Along each side of the suction hood, the gap down to the gravel has to be closed without ploughing the bed. Heights here are above the gravel's surface.

The hood's side is 172 mm long and its rigid lower edge is at 26 mm. Three 3.5 mm tapping screws sit at 31 mm height, one in the middle and one 70 mm to either side. A steel strip, 168 mm long, covers the hood's wall from 26 to 39 mm and clamps your part against it.

Leave about 2 mm for water to flow in, adjustable by 3 mm up or down, since beds differ. Stones will push against it all day, in sea water. Two a robot, 20 a year.

A stiff edge this close to the bed would plough or jam on the first high stone, so the skirt is 2 mm silicone sheet, which bends aside, springs back and stands sea water. It is a flat piece, cut in one go, with no mould.

It is 172 mm long, like the hood's side, and 37 mm high: from 2 mm above the gravel to the top of the clamping strip at 39. The lowest 24 mm hang free below strip and hood, and that is the part that gives way.

The three screw holes are upright slots, 10 x 4 mm. With 3.5 mm screws they let the skirt move 3 mm up or down before the strip is tightened. In the middle position the strip covers the slots, so little water leaks through them. The corners are rounded by 2 mm, so that they don't start a tear.

The part in build123d (millimetres):

```python
"""Side skirt, drawn flat: X runs along the hood from the middle of its side, and Y is the height, with the gravel's surface at Y = 5."""

from build123d import *

belly_z = 31
hood_x = (-262, -90)
hood_bottom = belly_z
hood_bead = (9, 10)
skirt_z, skirt_t, skirt_screws, skirt_slot = (7, 44), 2, (-70, 0, 70), (10, 4)  # soft skirts close the hood to 2 above the bed, and slots set them 3 up or down


def outline(corners, plane=Plane.XY):
    """A face through corners (u, v); a third number chamfers that corner, or rounds it if negative."""
    with BuildSketch() as sketch:
        with BuildLine():
            Polyline(*[c[:2] for c in corners], close=True)
        make_face()
        for u, v, size in (c for c in corners if len(c) > 2):
            corner = sketch.vertices().sort_by_distance((u, v, 0))[0]
            chamfer(corner, size) if size > 0 else fillet(corner, -size)
    face = sketch.face()
    return plane * (face if face.normal_at().Z > 0 else -face)


def rectangle(u0, u1, v0, v1, r=0):
    return [(u, v, -r) if r else (u, v) for u, v in ((u0, v0), (u1, v0), (u1, v1), (u0, v1))]


skirt_screw_z = hood_bottom + hood_bead[1] / 2
hood_length = hood_x[1] - hood_x[0]
skirt_holes = [(u, skirt_screw_z) for u in skirt_screws]
length = hood_length

with BuildPart() as piece:
    with BuildSketch():
        add(outline(rectangle(-length / 2, length / 2, *skirt_z, 2)))
        with Locations(*skirt_holes):
            SlotOverall(*skirt_slot, rotation=90, mode=Mode.SUBTRACT)
    extrude(amount=skirt_t)

result = piece.part
```
